This plate lies on a robot's steel top frame and holds the upper edges of its plastic covers, which hire staff take off often. It also carries a 2 kg camera on a pedestal. x runs aft from the drive axle, y sideways from the centre plane.
- Covers: inner faces at y ±272, x −507 and x 262, with corners of 67 mm radius. Their M5 screws enter 17 mm below the plate's top, at x −400, −180, −90, 40 and 170 on each side and at y ±150 on each end.
- Frame fixings pass through: M6 at x −427, −130 and 195, y ±181; M8 at x −468 and −394, y ±52.
- Pedestal: M6 screws from above at x 14 and 118, y ±44.
- Lead ways on the centre plane: 40 mm at x −431, 22 mm at x −286 and 62.
- Screwdriver ways: 8 mm at x −290, y ±20.
- 100 a year.

The covers' screws come in from the side, so the plate needs an upright face on all four sides. One laser-cut sheet with four flanges folded down gives them without welding. I take 3 mm 5052-H32, which bends round a 3 mm inside radius.

The flanges are 28 mm deep, which leaves 11 mm below the screw line. They stop 6 mm short of the covers' rounded corners, so every fold is straight and the corners stay open.

An M5 thread in 3 mm of aluminium has fewer than four turns and would strip under frequent removal. The flanges therefore have 6.4 mm holes for steel clinch nuts, and the pedestal's four screws get 8.7 mm holes for M6 ones. The frame's fixings pass through 6.6 and 9 mm clearance holes. The lead ways are cut in the same laser run.

The model, in FreeCAD:

```python
"""Top plate. Its top face is z = 0; a flange hangs on each side, for the covers' screws."""

import FreeCAD as App
import Part
from FreeCAD import Vector
import math

CLEAR = {3: 3.4, 4: 4.5, 5: 5.5, 6: 6.6, 8: 9, 10: 11}  # ISO 273 medium
CLINCH_HOLE = {5: 6.4, 6: 8.7}


def grid(xs, ys):
    return [(x, y) for x in xs for y in ys]


def pair(half, middle=0):
    return (middle - half, middle + half)


NOSE, TAIL, CORNER = -510, 265, 70
HALF = 275  # half the body's width
SKIN = 3
WALL_T = 8
SIDE_FRONT = -442
TUBE = 30
TUBE_X = (SIDE_FRONT + TUBE / 2, 145)
TOP_FRAME_Z = 496
TOP_T, TOP_FLANGE_HEM, TOP_FLANGE_GAP, TOP_SCREW_Z = 3, 479, 6, 490
TOP_Z = TOP_FRAME_Z + WALL_T + TOP_T
PANEL_SCREW_X, INSERT_SCREW_X, END_SCREW_Y = (-90, 40, 170), (-400, -180), pair(150)
DECK_SCREWS = grid((TUBE_X[0], -130, 195), pair(181))  # the frame's M6 fixings, which pass through
LIGHT_HOLES = grid(pair(20), [0])
LIGHT_PLUG = (0, -4)
KEY_WAY = 8
MAST_X = -431
MAST_WAY = 40
MAST_BOLTS = grid(pair(37), pair(52))
FOOT_LIGHT_X = -290
PIVOT_X = 62
PEDESTAL_X = 66
PEDESTAL_SCREWS = grid(pair(52), pair(44))
CAMERA_CABLE_HOLE = 22


def bore(diameter, low, high, spots):
    return [Part.makeCylinder(diameter / 2, high - low, Vector(x, y, low)) for x, y in spots]


def folded(low, high, hem, thickness, radius):
    """The section, in the XZ plane, of a strip folded down square at low and high, with its top at z = 0."""

    def skin(inset, r):
        a, b, top = low + inset, high - inset, -inset
        d = r * (1 - math.sqrt(0.5))
        return [
            Part.LineSegment(Vector(a, 0, hem), Vector(a, 0, top - r)).toShape(),
            Part.Arc(Vector(a, 0, top - r), Vector(a + d, 0, top - d), Vector(a + r, 0, top)).toShape(),
            Part.LineSegment(Vector(a + r, 0, top), Vector(b - r, 0, top)).toShape(),
            Part.Arc(Vector(b - r, 0, top), Vector(b - d, 0, top - d), Vector(b, 0, top - r)).toShape(),
            Part.LineSegment(Vector(b, 0, top - r), Vector(b, 0, hem)).toShape(),
        ]

    low_end = Part.LineSegment(Vector(low + thickness, 0, hem), Vector(low, 0, hem)).toShape()
    high_end = Part.LineSegment(Vector(high, 0, hem), Vector(high - thickness, 0, hem)).toShape()
    outside, inside = skin(0, radius + thickness), skin(thickness, radius)
    return Part.Face(Part.Wire(outside + [high_end] + inside[::-1] + [low_end]))


def plan(inset, thickness):
    """A plate with the body's outline from above, drawn in by inset; its top is z = 0."""
    size = (TAIL - NOSE - 2 * inset, 2 * (HALF - inset))
    plate = Part.makeBox(*size, thickness, Vector(NOSE + inset, inset - HALF, -thickness))
    uprights = [e for e in plate.Edges if abs(e.BoundBox.ZLength - thickness) < 0.01]
    return plate.makeFillet(CORNER - inset, uprights)


PEDESTAL_SPOTS = [(PEDESTAL_X + x, y) for x, y in PEDESTAL_SCREWS]
FOOT_PLUG, FOOT_LIGHT_SCREWS = (FOOT_LIGHT_X - LIGHT_PLUG[1], 0), [(FOOT_LIGHT_X, y) for y, _ in LIGHT_HOLES]
MAST_BOLT_SPOTS = [(MAST_X + x, y) for x, y in MAST_BOLTS]
TOP_SIDE_SCREWS = sorted(PANEL_SCREW_X + INSERT_SCREW_X)
TOP_FLANGE_X, TOP_FLANGE_Y = (NOSE + CORNER + TOP_FLANGE_GAP, TAIL - CORNER - TOP_FLANGE_GAP), HALF - CORNER - TOP_FLANGE_GAP

hem, y, x0, x1 = TOP_FLANGE_HEM - TOP_Z, HALF - SKIN, NOSE + SKIN, TAIL - SKIN
plate = plan(SKIN + 2 * TOP_T, TOP_T)

across = folded(-y, y, hem, TOP_T, TOP_T)
across.Placement = App.Placement(Vector(TOP_FLANGE_X[0], 0, 0), App.Rotation(Vector(0, 0, 1), 90))
across = across.extrude(Vector(TOP_FLANGE_X[1] - TOP_FLANGE_X[0], 0, 0))

along = folded(x0, x1, hem, TOP_T, TOP_T)
along.translate(Vector(0, -TOP_FLANGE_Y, 0))
along = along.extrude(Vector(0, 2 * TOP_FLANGE_Y, 0))

part = plate.multiFuse([across, along]).removeSplitter()

screw_z = TOP_SCREW_Z - TOP_Z
holes = [Part.makeCylinder(CLINCH_HOLE[5] / 2, -2 * NOSE, Vector(x, NOSE, screw_z), Vector(0, 1, 0)) for x in TOP_SIDE_SCREWS]
holes += [Part.makeCylinder(CLINCH_HOLE[5] / 2, -2 * NOSE, Vector(NOSE, s, screw_z), Vector(1, 0, 0)) for s in END_SCREW_Y]
holes += bore(CLEAR[6], -TOP_T, 0, DECK_SCREWS)
holes += bore(CLINCH_HOLE[6], -TOP_T, 0, PEDESTAL_SPOTS)
holes += bore(CLEAR[8], -TOP_T, 0, MAST_BOLT_SPOTS)
holes += bore(KEY_WAY, -TOP_T, 0, FOOT_LIGHT_SCREWS)
holes += bore(MAST_WAY, -TOP_T, 0, [(MAST_X, 0)])
holes += bore(CAMERA_CABLE_HOLE, -TOP_T, 0, [(PIVOT_X, 0), FOOT_PLUG])

result = part.cut(holes).removeSplitter()
Part.show(result)
```
